- Lies across the rear edge of a small boat's removable deck plate and holds that edge down on its seal.
- Datum: the boat's centre line, on the plate's top face.
- Two M3 screws join it to the plate at 228 mm to each side.
- Two fixed M5 studs rise from the hull at 250 mm to each side. The bar drops over them onto a 16 mm foot round each, level with the plate's top face, and is held by nuts, which also press on it.
- The seal pushes up with about 32 N, spread along the bar. At full throttle the propeller frame adds up to 25 N near the middle. The plate shares the bending.
- Rudders sweep over it, 14.5 mm above the plate.
- Wet, outdoors; ten a year.

The bar is a beam between studs 500 mm apart, under a ceiling of 14.5 mm. A rectangular tube, 20 x 10 x 1 mm, lies flat and leaves 4.5 mm under the rudders.

The seal gives 32 x 500 / 8 = 2.0 N m and the frame 25 x 500 / 4 = 3.1 N m. Over a section modulus of 180 mm³ that is 28 MPa, low for 6063-T6. Stiffness matters more: the seal alone would bow the bare bar by 0.8 mm, and full throttle adds about 1 mm. The plate takes part of that, and the seal has to be tested at full throttle.

Holes of 3.4 mm for the screws and 5.5 mm for the studs go through both walls. The ends stay open, so that plugs can bear the nuts' pressure on the thin walls. The bar is 570 mm long.

It is sawn from stock, drilled in a jig and anodised against the wet.

CAD program (build123d, mm):

```python
"""Rear bar. z = 0 is its mid-height, 5 mm above the plate's top face."""

from build123d import *

M3_HOLE = 3.4
M5_HOLE = 5.5
TUBE_D = 14
BAR_W = 20
BAR_H = 10
BAR_WALL = 1
BAR_L = 570
DECK_SCREW_Y = 250
PLATE_SCREW_Y = 228


def bearer(section, inner, outer):
    """Lies across the deck plate, with holes for the plate's screws and for the studs that hold the deck down."""
    with BuildPart() as tube:
        extrude(Plane.XZ.offset(-inner) * section, outer - inner, dir=(0, 1, 0))
        for y, hole in ((PLATE_SCREW_Y, M3_HOLE), (DECK_SCREW_Y, M5_HOLE)):
            with GridLocations(0, 2 * y, 1, 2):
                Cylinder(hole / 2, 2 * TUBE_D, mode=Mode.SUBTRACT)
    return tube.part


with BuildSketch() as section:
    Rectangle(BAR_W, BAR_H)
    Rectangle(BAR_W - 2 * BAR_WALL, BAR_H - 2 * BAR_WALL, mode=Mode.SUBTRACT)

result = bearer(section.sketch, -BAR_L / 2, BAR_L / 2)
```
